In a robot's lower arm, a balancer's eye hangs between two iron walls 66 mm apart, bored in line to Ø50: right through the one, which is 25 mm thick, and 24 mm deep into the other. This part carries the eye. Two needle bearings without inner rings, 22 mm wide and centred 16 mm either side of the slot's middle, run straight on it. They load it with 38 kN in all while the eye swings. It goes in from the 25 mm wall's side, the only one with access; nothing else may be needed to hold it, yet a fitter must be able to draw it out. 300 a year.

The needles make this a bearing race, so I turn it from 16MnCr5, case-harden it and grind it.

Strength is no problem at Ø50. Each bearing brings 19 kN, 29 mm inside its wall's middle: 551 N m over 12,270 mm³ is 45 MPa.

The fit is the real question, because one diameter can't both slide through two bearings and stay put. Most of the length is therefore ground to 49.98, which passes the near wall and the needles and slides into the far wall. Only the last 27 mm are 50.05, and they are driven into the near wall, so the press begins when the pin is almost home. That grip alone holds it. The end stands 3 mm proud and has an M16 thread 24 mm deep for a puller.

The model, in CadQuery:

```python
"""Spring pin; z = 0 on the outer face of the 25 mm wall, z pointing out of it."""

import cadquery as cq

PULLER = 16  # M16, the thread by which the pin is drawn out
DRIVE_FIT = 0.05  # s6 in H7, for the pins that nothing but their fit keeps in
PITCH = 2

NEEDLE_BORE = 50
SPRING_PIN_LENGTH = 115

lead = 1
top = 3
r_body = (NEEDLE_BORE - 0.02) / 2
r_head = (NEEDLE_BORE + DRIVE_FIT) / 2

# The shaft, with a lead-in at each end and step
pin = (
    cq.Workplane("XZ")
    .polyline(
        [
            (0, -SPRING_PIN_LENGTH),
            (r_body - lead, -SPRING_PIN_LENGTH),
            (r_body, -SPRING_PIN_LENGTH + lead),
            (r_body, -24),
            (r_head, -24 + lead),
            (r_head, top - lead),
            (r_head - lead, top),
            (0, top),
        ]
    )
    .close()
    .revolve(360, (0, 0), (0, 1))
)

# The puller thread, with its drilled hole and drill point
thread_depth = 24
depth = thread_depth + 3 * PITCH
r = (PULLER - PITCH) / 2
puller_hole = (
    cq.Workplane("XZ", origin=(0, 0, top))
    .polyline(
        [
            (0, 0),
            (0, -depth - 0.6 * r),
            (r, -depth),
            (r, -thread_depth),
            (PULLER / 2, -thread_depth),
            (PULLER / 2, 0),
        ]
    )
    .close()
    .revolve(360, (0, 0), (0, 1))
)

result = pin.cut(puller_hole)
```
